Needed: a lid for the underside of a hollow quadcopter arm, to keep the motor leads in. Datum: arm pivot and the arm's top face; x toward the rotor, y to the outer side, z up, in mm.
- The arm's underside is at z -8.3 near the pivot and -10.6 beyond a step, slanted 25°, through (20.8, 6.5). Fixed ribs pass 0.05 below the root, so nothing may project there.
- The opening is 9.26 wide along y 6.5, and ends in a round of radius 5.3 about the pivot. A 7.8 sleeve stands in that round. The leads leave by a wire notch through the round's wall, open below and 2.2 wide at the cover's level, at 160° about the pivot from +x toward +y.
- Screw bosses at (10.6, 5.6), ending at z -6.5, and (39.5, 6.5), ending at z -8.8. Screws are 1.4, with heads 2.7 across and 0.6 high.
- Leads hang to z -7.1 at the root.
- The motor cup's floor starts at x 44.6. Its lip, 4 wide, reaches back to x 43 with its underside at z -9.5, and must be held up.
- A finger may press with 5 N between the screws.
- 600,000 a year.

Flush is the main demand, since the hinge's ribs pass 0.05 mm below. The cover is an ABS moulding 1.1 mm thick that lies inside the arm's walls and follows the step. At the root its top is at z -7.2, just under the leads. At the far end it is at -9.5, where it carries the cup's lip.

It is 9.0 mm wide in a 9.26 mm opening, and an 8.1 mm hole clears the sleeve. It ends at x 44.5, 0.1 mm short of the cup.

Each screw head sinks into a well 0.7 mm deep. Behind the well a raised pad keeps 1.1 mm of plastic under the head and meets the arm's boss.

A 5 N press midway between screws 29 mm apart gives 36 N·mm. On a 9 x 1.1 mm section that is 20 MPa, which ABS takes.

The part in FreeCAD (millimetres):

```python
"""Arm cover A."""

import math
import FreeCAD as App
import Part
from FreeCAD import Vector

WALL = 1.0
RIB = 0.9
DRAFT = 0.7
PLAY = 0.1
SMALL_CLEAR = 1.6
SMALL_WELL = 3.0
LOW_HEAD = 0.6
POST_D = 5.8
ARM_L, ARM_OFFSET, ARM_W, ARM_H = 77.6, 6.5, 11, 10.6
RING_R, RING_BORE = 6.2, POST_D + 0.2
NECK_ANGLE = 135  # where the neck's outer face leaves the ring
SLEEVE_D = RING_BORE + 2 * RIB
ROOT_BOTTOM = -8.3
STEP_X, STEP_SLANT = 20.8, 25
ROOT_SCREW, BEAM_SCREW = (10.6, 5.6), (39.5, ARM_OFFSET)
COVER_END, COVER_T = 44.5, 1.1
WIRE_NOTCH = 160
COVER_GATE_W = 1.2


def tan(degrees):
    return math.tan(math.radians(degrees))


def polar(r, degrees):
    return r * math.cos(math.radians(degrees)), r * math.sin(math.radians(degrees))


def flat(points):
    return Part.Face(Part.makePolygon([Vector(*p) for p in [*points, points[0]]]))


def box(x0, x1, y0, y1, z0, z1):
    return Part.makeBox(x1 - x0, y1 - y0, z1 - z0, Vector(x0, y0, z0))


def peg(at, root, tip, d, draft=DRAFT):
    """A boss or core pin of diameter d at its tip, which widens toward its root."""
    base, axis, height = Vector(at[0], at[1], root), Vector(0, 0, tip - root), abs(tip - root)
    if draft:
        return Part.makeCone(d / 2 + height * tan(draft), d / 2, height, base, axis)
    return Part.makeCylinder(d / 2, height, base, axis)


def across(profile, y0, y1):
    """A side profile (x, z) drawn from y0 to y1."""
    return flat([(x, y0, z) for x, z in profile]).extrude(Vector(0, y1 - y0, 0))


def rounded(points, z=0):
    """The edges along the points (x, y, corner radius), from the first to the last."""
    corners = [Vector(x, y, z) for x, y, _ in points]
    edges, start = [], corners[0]
    for i in range(1, len(points) - 1):
        corner, r = corners[i], points[i][2]
        end = following = corner
        arc = None
        if r:
            back = (corners[i - 1] - corner).normalize()
            ahead = (corners[i + 1] - corner).normalize()
            half = back.getAngle(ahead) / 2
            end = corner + back * (r / math.tan(half))
            following = corner + ahead * (r / math.tan(half))
            middle = corner + (back + ahead).normalize() * (r / math.sin(half) - r)
            arc = Part.Arc(end, middle, following).toShape()
        edges.append(Part.LineSegment(start, end).toShape())
        if arc:
            edges.append(arc)
        start = following
    edges.append(Part.LineSegment(start, corners[-1]).toShape())
    return edges


def arm_plan(grow, z):
    """The plan of beam, neck and ring, grown by so much."""
    r, outer, inner = RING_R + grow, ARM_OFFSET + ARM_W / 2 + grow, ARM_OFFSET - ARM_W / 2 - grow
    a, b = polar(r, NECK_ANGLE), polar(r, -40)
    sides = rounded([
        (*a, 0),
        (a[0] + outer - a[1], outer, 3 + grow),
        (ARM_L, outer, 0),
        (ARM_L, inner, 0),
        (b[0] + (inner - b[1]) * tan(40), inner, 4 - grow),
        (*b, 0),
    ], z)
    ring = Part.Arc(Vector(*b, z), Vector(*polar(r, 227.5), z), Vector(*a, z)).toShape()
    return Part.Wire([*sides, ring])


def slanted(profile):
    """A side profile, measured from the step, drawn across the arm at the step's slant."""
    shape = across([(x * math.cos(math.radians(STEP_SLANT)), z) for x, z in profile], -70, 70)
    place = App.Placement(Vector(STEP_X, ARM_OFFSET, 0), App.Rotation(Vector(0, 0, 1), STEP_SLANT))
    return shape.transformed(place.toMatrix())


def under_arm_bottom(lift=0):
    return slanted([(-70, -40), (-70, ROOT_BOTTOM + lift), (-3.5 + 0.3 * lift, ROOT_BOTTOM + lift), (0.5 + 0.3 * lift, lift - ARM_H), (110, lift - ARM_H), (110, -40)])


def cover_seats():
    """Each screw of the undercover: x, y and the height of the arm's underside there."""
    return [(*ROOT_SCREW, ROOT_BOTTOM), (*BEAM_SCREW, -ARM_H)]


COVER_WELL = LOW_HEAD + PLAY


def cover_wells():
    return [peg(at, at[2] - 1, at[2] + COVER_WELL, SMALL_WELL) for at in cover_seats()]


COVER_GATE = (WALL - RING_R, (RING_R - WALL) * tan(180 - WIRE_NOTCH))


def make_arm_cover_a():
    cover = Part.Face(arm_plan(-WALL, -ARM_H)).extrude(Vector(0, 0, 5))
    # A pad for the gate, whose stub stands free in the arm's wire notch
    pad = box(0, WALL, -COVER_GATE_W / 2, COVER_GATE_W / 2, -ARM_H, 0).translated(Vector(*COVER_GATE, 0))
    cover = cover.fuse(pad).removeSplitter()
    cover = cover.common(under_arm_bottom(COVER_T))
    for tool in [under_arm_bottom(), box(COVER_END, 90, -9, 20, -20, 0), peg((0, 0), 0, -20, SLEEVE_D + 0.3, 0)]:
        cover = cover.cut(tool)
    cover = cover.fuse([peg(at, at[2] + 0.5, at[2] + COVER_WELL + COVER_T, SMALL_WELL + 2 * RIB) for at in cover_seats()]).removeSplitter()
    for tool in [*cover_wells(), *(peg(at, at[2], at[2] + 3, SMALL_CLEAR, 0) for at in cover_seats())]:
        cover = cover.cut(tool)
    return cover.removeSplitter()


result = make_arm_cover_a()
Part.show(result)
```
